To put out a 600 V DC arc, each pole of a two-pole breaker drives it into a stack of 13 like metal plates, which must cut it into 14 short arcs of 25 to 30 V each, across air gaps of about 1 mm. The stack stands between two arc runners whose facing sides are 21.75 mm apart, in a pocket 15.2 mm deep in the direction the arc travels; magnets push the arc in from the contact side, near the pole's middle. Two insulating fibre cheeks, 1 mm thick with inner faces 20.6 mm apart, carry the plates and can be pierced to suit them, the case walls beyond are 24 mm apart, and 5.2 million plates are needed a year.

Fourteen gaps of 1 mm in 21.75 mm leave 7.75 / 13 = 0.6 mm for each plate, which sets the thickness. The plates are DC01 steel, because a magnetic plate draws the arc in, and they are blanked and nickel plated. Each is 15 mm deep and 20.6 mm wide. A notch 13 mm wide at the contact side narrows over 7 mm, so the arc enters with steel on both sides of it. Two tabs on each edge, 2 mm wide, pass through the cheeks and are staked to 2.8 mm; their heads end 0.15 mm short of the case walls. The tabs sit at different depths on the two edges, and every second plate is turned over. Tabs in one line are then 3.2 mm apart instead of 1.6 mm, which leaves 2.5 mm of fibre between their 0.7 mm slots instead of 0.9 mm. One blanking tool makes all 13. The notch's root is off centre, so it alternates from side to side as well.

The part in FreeCAD (millimetres):

```python
"""Splitter."""

import FreeCAD as App
import Part
from FreeCAD import Vector

CHUTE_L = 15
CHUTE_W = 20.6
SPLITTER_T = 0.6
TABS = (-4.8, 1.6)
TAB_W = 2
TAB_HEAD = (2.8, 0.55)
FIBRE_T = 1


def mirrored(*points):
    return [*points, *[(-x, y) for x, y in reversed(points)]]


def prism(points, z0, z1):
    wire = Part.makePolygon([Vector(x, y, z0) for x, y in [*points, points[0]]])
    return Part.Face(wire).extrude(Vector(0, 0, z1 - z0))


def splitter_outline(*tab):
    """A notched plate with two tabs on each edge; tab is half the outline of one."""
    x, y = CHUTE_L / 2, CHUTE_W / 2
    edge = [(-x, y), *[(middle - half, y + out) for middle in TABS for half, out in mirrored((TAB_W / 2, 0), *tab)], (x, y)]
    return [*edge, (x, 6.5), (0.5, 1.6), (0.5, 0.2), (x, -6.5), *[(-u, -v) for u, v in edge]]


wide, high = TAB_HEAD
outline = splitter_outline((TAB_W / 2, FIBRE_T), (wide / 2, FIBRE_T), (wide / 2, FIBRE_T + high))

result = prism(outline, -SPLITTER_T / 2, SPLITTER_T / 2)
Part.show(result)
```
